- Carries the magnetic flux in the rotor of a 75 kW, two-pole, 50 Hz induction motor.
- Turns in a stator of 240 mm bore, 230 mm long, with 36 slots. The stator's laminations are punched from the same sheet; their centres are left over.
- Pressed onto a ground shaft seat of 92.06 mm.
- An aluminium cage is poured through it, with a ring at each end, 234.6 mm outside and 36 mm wide.
- 241 N m, 720 N m at starts, at 2975 rpm.
- 1,500 a year.

Alternating flux calls for thin insulated sheet, here M400-50A, stamped and interlocked into a 230 mm stack. The blanks cost no extra steel, because they are the centres of the stator's laminations. Ground to 237.6 mm, the core leaves an air gap of 1.2 mm all round.

It has 28 slots for the cage, a number different from the stator's 36. Each runs from 90 to 117 mm radius and widens from 7.6 to 11.6 mm, so the teeth stay at least 12 mm wide down to the root. The slots are closed: a 1.8 mm bridge outside them keeps the molten aluminium in, and the ground surface is unbroken steel.

Inside the slots, 44 mm of solid ring carries the flux across. The bore is ground to 92 mm. The 0.06 mm of interference on the shaft holds many times the 720 N m of a start, so no key is cut into the core.

CAD program (build123d, mm):

```python
"""Rotor core."""

import math
from build123d import *

CORE_L = 230
BORE_R = 120
AIR_GAP = 1.2
ROTOR_R = BORE_R - AIR_GAP
BARS, BAR_LINE = 28, [(90, 3.8, 3), (117, 5.8, 5)]
ROTOR_SEAT_D = 92
CUT = Mode.SUBTRACT


def around(count, r=0, z=0, start=0):
    return [Rot(0, 0, start + 360 * k / count) * Pos(r, 0, z) for k in range(count)]


def rounded(points):
    """For each corner of a closed line its point, or the start, middle and end of its arc."""
    spots, result = [Vector(*point[:2]) for point in points], []
    for k, (spot, (_, _, *radius)) in enumerate(zip(spots, points)):
        if not any(radius):
            result.append([spot])
            continue
        back, ahead = ((spots[(k + step) % len(spots)] - spot).normalized() for step in (-1, 1))
        half = math.radians(back.get_angle(ahead)) / 2
        reach, bow = radius[0] / math.tan(half), radius[0] / math.sin(half) - radius[0]
        result.append([spot + back * reach, spot + (back + ahead).normalized() * bow, spot + ahead * reach])
    return result


def outline(*points, on=Plane.XZ):
    bends = rounded(points)
    with BuildSketch(on) as sketch:
        make_face([*[Edge.make_three_point_arc(*bend) for bend in bends if bend[1:]],
                   *[Edge.make_line(a[-1], b[0]) for a, b in zip(bends, [*bends[1:], bends[0]]) if (a[-1] - b[0]).length > 1e-6]])
    return sketch.sketch


def turned(*points):
    with BuildPart() as body:
        revolve(outline(*points), Axis.Z)
    return body.part


def ring(inner, outer, height, z=0):
    return turned((inner, z), (outer, z), (outer, z + height), (inner, z + height))


def prism(points, height, z=0, taper=0):
    with BuildPart() as body:
        extrude(outline(*points, on=Plane.XY.offset(z)), height, taper=taper)
    return body.part


def copies(shape, places):
    return [place * shape for place in places]


def rotor_bars():
    return copies(prism([*[(x, -y, r) for x, y, r in BAR_LINE], *BAR_LINE[::-1]], CORE_L), around(BARS))


stock = 0

with BuildPart() as core:
    add(ring(ROTOR_SEAT_D / 2 - stock, ROTOR_R + stock, CORE_L))
    add(rotor_bars(), mode=CUT)

result = core.part
```
